All the wiring of an underwater vehicle leaves its electronics housing through one end cap. Design that cap.

The datum is the centre of the housing flange's face. The flange is 114.3 outside and has an 83 bore. A face O-ring lies on it at 94.5 mean diameter, and there are six M3 threads, 7 deep, on a 107.5 circle.

Requirements:
- Fourteen fittings, M10 x 1.5: six motor cables, four battery cores, tether, terminal link, stop switch and depth sensor. Each has a 15 long shank and a 16 hexagon, and brings its own O-ring.
- Every fitting can be tightened with a 16 mm socket while its neighbours are in place.
- The shanks may reach into the flange's bore.
- 1 MPa of outside pressure, in fresh water.
- Two a year.

Fourteen hexagons on a 114 mm disc make spacing the main problem. A shank of radius 5 has to clear the flange's 41.5 bore radius, so the outer ring of ports can't go beyond 36.5. It is set at 36. Ten ports there stand 22.2 apart. The other four form a square in the middle, 21 apart, which still leaves room for a socket.

The cap is milled from 6061 plate, 8 thick, and anodised black. Taken as a free plate at the seal circle, it sees 1.25 × 1 × (47.25/8)² = 44 MPa. The middle ports leave 11 of every 21 mm, which raises that to about 84 MPa, well under the alloy's yield of some 240 MPa.

Both faces are flat, because the O-rings' grooves are in the flange and the fittings. Six 3.4 holes pass the M3 screws. Pressure pushes the cap onto its seal, so the screws only have to close the joint at the surface.

The part in build123d (millimetres):

```python
"""Main cap."""

import math
from build123d import *

CLEAR = {2: 2.4, 3: 3.4, 4: 4.5, 5: 5.5, 6: 6.6}  # clearance holes by thread
MAIN = {"od": 114.3, "id": 101.6, "seat": 102.6, "bore": 83, "circle": 107.5, "face": 92, "radial": 98}  # face, radial: bores of the O-rings
END_CAP_T = 8
CAP_SCREWS = 6
CAP_RECESS = (70, 1)
PORT_THREAD = 10
PORT_RING = 36
PORT_SQUARE = 10.5
PORT_NAMES = ("tether", "link", "rear port", "port lift", "front port", "front starboard", "starboard lift", "rear starboard", "stop", "depth")
MAIN_PORTS = {name: (-PORT_RING * math.sin(math.radians(18 + 36 * k)), PORT_RING * math.cos(math.radians(18 + 36 * k)))
              for k, name in enumerate(PORT_NAMES)}
MAIN_PORTS |= {f"{side} {pole}": (x * PORT_SQUARE, z * PORT_SQUARE) for side, x in (("port", -1), ("starboard", 1))
               for pole, z in (("plus", 1), ("minus", -1))}
UP, DOWN, AFT, AHEAD, PORT, STARBOARD = (Vector(v) for v in ((0, 0, 1), (0, 0, -1), (0, 1, 0), (0, -1, 0), (1, 0, 0), (-1, 0, 0)))
ON, UNDER = (Align.CENTER, Align.CENTER, Align.MIN), (Align.CENTER, Align.CENTER, Align.MAX)


def spot(at, z=UP, x=None):
    """A place whose z points the given way."""
    return Location(Plane(origin=at, x_dir=x, z_dir=z))


def circle_of(diameter, count, start=0):
    return [(diameter / 2 * math.cos(a), diameter / 2 * math.sin(a)) for a in (math.radians(start + 360 * k / count) for k in range(count))]


def facing(points, z, way=UP):
    """Places at height z over the points."""
    return [spot((x, y, z), way, PORT) for x, y in points]


def holes(places, d, depth):
    """Holes that go in against each place's z."""
    with Locations(*places):
        Cylinder(d / 2, depth, align=UNDER, mode=Mode.SUBTRACT)


def post(d, z0, z1, mode=Mode.ADD):
    """A cylinder along z."""
    with Locations((0, 0, z0)):
        Cylinder(d / 2, z1 - z0, align=ON, mode=mode)


size = MAIN
ports = MAIN_PORTS.values()

thick = END_CAP_T
with BuildPart() as part:
    post(size["od"], 0, thick)
    holes(facing(circle_of(size["circle"], CAP_SCREWS), thick), CLEAR[3], thick)
    if ports:
        holes(facing(ports, thick), PORT_THREAD, thick)
    else:
        post(CAP_RECESS[0], thick - CAP_RECESS[1], thick, Mode.SUBTRACT)

result = part.part
```
